- Holds a plug connector and two cable glands behind a robot's turret, and turns with it.
- Datum: turning axis and turret deck; x forward, y left, z up.
- Deck: M5 threads at x = −104 and −128, y = ±64. A 6 mm foam mat lies on it, to be pressed by the walls.
- A cast pad rises to z = 26, y = ±48.5, from x = −91 forward; it carries foam that works at 4 mm.
- Glands M40: x = −117, left at z = 42, right at z = 32.
- Connector: two M4 screws through the front, y = ±20, z = 46.
- A lid lies on 2 mm of squeezed foam at z = 70 to 72, with M4 screws at x = −91, y = ±52. A separate curved back of 171 mm inside radius closes the rear, on 6 mm foam strips that the sides' ends press to 4 to 5 mm.
- Dust, splashes; must be earthed. 300 a year.

Since lid and back are separate, the box needs only a front and two sides. One blank of 1.9 mm DC01 gives all three, with feet and a top lip, and no welding. The feet are bent first, then the sides, then the lip.

The front stands at x = −80 and the sides at y = ±75. The walls end 3.8 mm above the deck, so they sink 2.2 mm into the mat, while two feet, 42 × 18 mm, stand on the deck itself.

A notch, 105 mm wide and reaching up to z = 30, clears the cast pad by the 4 mm that its foam needs. The 18 mm lip stiffens the open top and carries two M4 clinch nuts for the lid.

The gland holes are 40.5 mm. An M5 thread in the front takes the earth screw, and the powder coat is masked for the earth path. Two small reliefs beside the lip remain open after bending and are caulked.

CAD program (build123d, mm):

```python
"""Junction box, drawn with the turret's deck at z = 306. The two reliefs beside the lip are caulked, and the feet bedded on sealant, which is not drawn"""

import math
from typing import NamedTuple
from build123d import *

X, Y, Z = Vector(1, 0, 0), Vector(0, 1, 0), Vector(0, 0, 1)
CUT = Mode.SUBTRACT
LEAD_IN = 0.8
SHEET = 1.9
PITCH = {3: 0.5, 4: 0.7, 5: 0.8, 6: 1, 8: 1.25, 10: 1.5, 12: 1.75}
COARSE = {4: 5, 5: 6, 6: 7}  # clearance holes that the laser cuts
POINT = 0.3  # a 118 degree drill's point, by its diameter
FOAM_SET = 4


def sin(degrees):
    return math.sin(math.radians(degrees))


def cos(degrees):
    return math.cos(math.radians(degrees))


def polar(r, degrees, z=0.0):
    return Vector(r * cos(degrees), r * sin(degrees), z)


def facing(at, way):
    return Plane(at, x_dir=Y if abs(way.X) > 0.9 else X if abs(way.X) < 1e-6 else Y.cross(way) if abs(way.Z) > 1e-6 else Z, z_dir=way)


def corners(*points):
    """Corners (u, v, radius), anticlockwise, as the discs (u, v, radius) that round them; a hollow corner's radius is negative."""
    discs = []
    for before, here, after in zip(points[-1:] + points, points, points[1:] + points[:1]):
        a, b = (Vector(*before[:2]) - Vector(*here[:2])).normalized(), (Vector(*after[:2]) - Vector(*here[:2])).normalized()
        centre = Vector(*here[:2]) + (a + b) * (here[2] / abs(a.cross(b).Z))
        discs.append((centre.X, centre.Y, math.copysign(here[2], b.cross(a).Z)))
    return discs


def oblong(u0, u1, v0, v1, r):
    return corners((u0, v0, r), (u1, v0, r), (u1, v1, r), (u0, v1, r))


def tangents(discs, inset=0.0):
    """For each disc: its centre and radius, and the directions of the points where a band round all of them meets and leaves it."""
    ways = [math.degrees(math.atan2(b[1] - a[1], b[0] - a[0]) - math.acos((a[2] - b[2]) / math.dist(a[:2], b[:2]))) for a, b in zip(discs, discs[1:] + discs[:1])]
    return [(u, v, r - inset, a, a + (b - a) % 360 if r > 0 else a - (a - b) % 360) for (u, v, r), a, b in zip(discs, ways[-1:] + ways, ways)]


def band(discs, inset=0.0):
    """The outline of arcs and straights that runs round the discs."""
    arcs = [[Vector(u + r * cos(t), v + r * sin(t)) for t in (a, (a + b) / 2, b)] for u, v, r, a, b in tangents(discs, inset)]
    return Wire([edge for arc, after in zip(arcs, arcs[1:] + arcs[:1]) for edge in (Edge.make_three_point_arc(*arc), Edge.make_line(arc[2], after[0]))])


def prism(face, discs, low, high, inset=0.0):
    return Solid.extrude(face.offset(low) * Face(band(discs, inset)), face.z_dir * (high - low))


def turned(face, profile):
    """A body of revolution about the face's normal; the profile is (radius, height), with a third number on a rounded corner."""
    points = [Vector(p[0], 0, p[1]) for p in profile]
    section = Face(Wire.make_polygon([p for p, q in zip(points, points[1:] + points[:1]) if (p - q).length > 1e-6]))
    for point, corner in zip(points, profile):
        if len(corner) > 2:
            section = section.fillet_2d(corner[2], [section.vertices().sort_by_distance(point)[0]])
    return Solid.revolve(face * section, 360, Axis(face.origin, face.z_dir))


def rod(face, d, low, high):
    return Solid.make_cylinder(d / 2, high - low, face.offset(low))


def block(x0, x1, y0, y1, z0, z1):
    return Solid.make_box(x1 - x0, y1 - y0, z1 - z0, Plane((x0, y0, z0)))


class Bore(NamedTuple):
    floor: Vector
    way: Vector
    d: float
    high: float
    open: float = 0  # the diameter that is already free
    mouth: float = 0  # height of a seat's lead-in


class Flat(NamedTuple):
    face: Plane
    u0: float
    u1: float
    v0: float
    v1: float
    high: float
    r: float = 10

    @property
    def way(self):
        return self.face.z_dir


CUTTER = 19.05


class Track(NamedTuple):
    """The way of the largest end mill along an arc about the face's origin."""
    face: Plane
    r: float
    high: float
    start: float = 0
    end: float = 360

    @property
    def way(self):
        return self.face.z_dir


class Holes(NamedTuple):
    spots: list
    way: Vector
    d: float
    depth: float
    pitch: float = 0  # tapped
    seat: tuple = ()  # diameter and height of a spot face or counterbore above the spots
    reamed: bool = False

    @property
    def drill(self):
        return math.floor((self.d - self.pitch) * 10 + 0.51) / 10 if self.pitch else self.d - 0.2 * self.reamed

    @property
    def drilled(self):
        return self.depth + 3 * self.pitch + 2 * self.reamed


def tapped(spots, way, d, depth, seat=()):
    return Holes(spots, way, d, depth, PITCH[d], seat)


def tapped_through(spots, way, d, thick):
    return tapped(spots, way, d, thick + 2.5 * PITCH[d])


def removed(cut):
    """The solids that a feature takes away."""
    if isinstance(cut, Flat):
        return [prism(cut.face, oblong(cut.u0, cut.u1, cut.v0, cut.v1, cut.r), 0, cut.high)]
    if isinstance(cut, Track):
        inner, outer, turns = cut.r - CUTTER / 2, cut.r + CUTTER / 2, (cut.start, (cut.start + cut.end) / 2, cut.end)
        if cut.end - cut.start == 360:
            return [turned(cut.face, [(inner, 0), (outer, 0), (outer, cut.high), (inner, cut.high)])]
        first, last = (polar(cut.r, a) + polar(CUTTER / 2, a + side) for a, side in ((cut.start, -90), (cut.end, 90)))
        rim = [*(polar(outer, a) for a in turns), last, *(polar(inner, a) for a in turns[::-1]), first, polar(outer, cut.start)]
        return [Solid.extrude(cut.face * Face(Wire([Edge.make_three_point_arc(*rim[k:k + 3]) for k in (0, 2, 4, 6)])), cut.way * cut.high)]
    if isinstance(cut, Bore):
        r = cut.d / 2
        wall = [(r, cut.mouth - LEAD_IN), (r + LEAD_IN + 0.1, cut.mouth + 0.1), (0, cut.mouth + 0.1)] if cut.mouth else [(r, cut.high), (0, cut.high)]
        return [turned(facing(cut.floor, cut.way), [(0, 0), (r, 0), *wall])]
    r, core = cut.d / 2, cut.drill / 2
    top = [(r, 0), (cut.seat[0] / 2, 0), (cut.seat[0] / 2, cut.seat[1]), (0, cut.seat[1])] if cut.seat else [(r, 1), (0, 1)]
    low = [(core, -cut.depth), (r, -cut.depth)] if core < r else []
    return [turned(facing(spot, cut.way), [(0, -cut.drilled - POINT * cut.drill), (core, -cut.drilled), *low, *top]) for spot in cut.spots]


def machine(cuts):
    """Takes the features off the part that is being built."""
    for kind in (Flat, Track, Bore, Holes):
        if solids := [solid for cut in cuts.values() if isinstance(cut, kind) for solid in removed(cut)]:
            add(solids, mode=CUT)


DISC_TOP = 306
J1_COLLAR, COLLAR_PAD = (90, 332), (-91, 48.5)  # radius and top; rear and half width where the junction box seals on it
BOX_FEET = [(x, side * 64) for x in (-104, -128) for side in (-1, 1)]


def angle(face, u, v, thick, low, high):
    """A bend of one thickness' inside radius, its outer corner on the face's origin and its legs along the face's x and y."""
    with BuildSketch() as bend:
        Polygon((0, 0), (u, 0), (u, thick), (thick, thick), (thick, v), (0, v), align=None)
        fillet(bend.vertices().sort_by_distance((0, 0))[0], 2 * thick)
        fillet(bend.vertices().sort_by_distance((thick, thick))[0], thick)
    return Solid.extrude(face.offset(low) * bend.face(), face.z_dir * (high - low))


BOX_FRONT = -80
BOX_HALF = 75
BOX_REAR = -149
BOX_TOP = 376
BOX_FLANGE = 18
BOX_FOOT = (-138, -96)
BOX_LIP_HALF = 62
BOX_NOTCH = (COLLAR_PAD[1] + FOAM_SET, J1_COLLAR[1] + FOAM_SET)
GLAND_HOLE = 40.5
BOX_PORT_X, BOX_PORT_Z = -117, {1: 348, -1: 338}  # left and right
BOX_LID_SCREWS = [(BOX_FRONT - 11, y) for y in (-52, 52)]
BOX_BLOCK_SCREWS = [(y, 352) for y in (-20, 20)]
CLINCH = (5.4, 0.9, 7.9, 2)  # an M4 self-clinching nut's shank and body
BOX_EARTH = Vector(BOX_FRONT, -60, 360)
BOX_CUTS = {"lid nuts": Holes([Vector(*p, BOX_TOP) for p in BOX_LID_SCREWS], Z, CLINCH[0], SHEET + 1), "earth screw": tapped_through([BOX_EARTH], X, 5, SHEET)}

low, high = DISC_TOP + 2 * SHEET, BOX_TOP - 2 * SHEET
with BuildPart() as box:
    for side in (1, -1):
        add(angle(Plane((BOX_FRONT, side * BOX_HALF, 0), x_dir=-X, z_dir=Z * side), BOX_FRONT - BOX_REAR, BOX_HALF, SHEET, *sorted((side * low, side * BOX_TOP))))
        add(angle(Plane((0, side * BOX_HALF, DISC_TOP), x_dir=Y * -side, z_dir=X * -side), BOX_FLANGE, 10, SHEET, *sorted(-side * x for x in BOX_FOOT)))
    add(block(BOX_FRONT - 5, BOX_FRONT + 1, -BOX_LIP_HALF - SHEET, BOX_LIP_HALF + SHEET, high, BOX_TOP), mode=CUT)
    add(angle(Plane((BOX_FRONT, 0, BOX_TOP), x_dir=-X, z_dir=-Y), BOX_FLANGE, 10, SHEET, -BOX_LIP_HALF, BOX_LIP_HALF))
    add(block(BOX_FRONT - 5, BOX_FRONT + 1, -BOX_NOTCH[0], BOX_NOTCH[0], DISC_TOP, BOX_NOTCH[1]), mode=CUT)
    add([rod(facing((BOX_PORT_X, 0, z), Y * side), GLAND_HOLE, 0, BOX_HALF + 1) for side, z in BOX_PORT_Z.items()], mode=CUT)
    add([rod(facing((*p, DISC_TOP), Z), COARSE[5], -1, 3) for p in BOX_FEET], mode=CUT)
    add([rod(facing((BOX_FRONT, *p), X), COARSE[4], -4, 1) for p in BOX_BLOCK_SCREWS], mode=CUT)
    machine(BOX_CUTS)

result = box.part
```
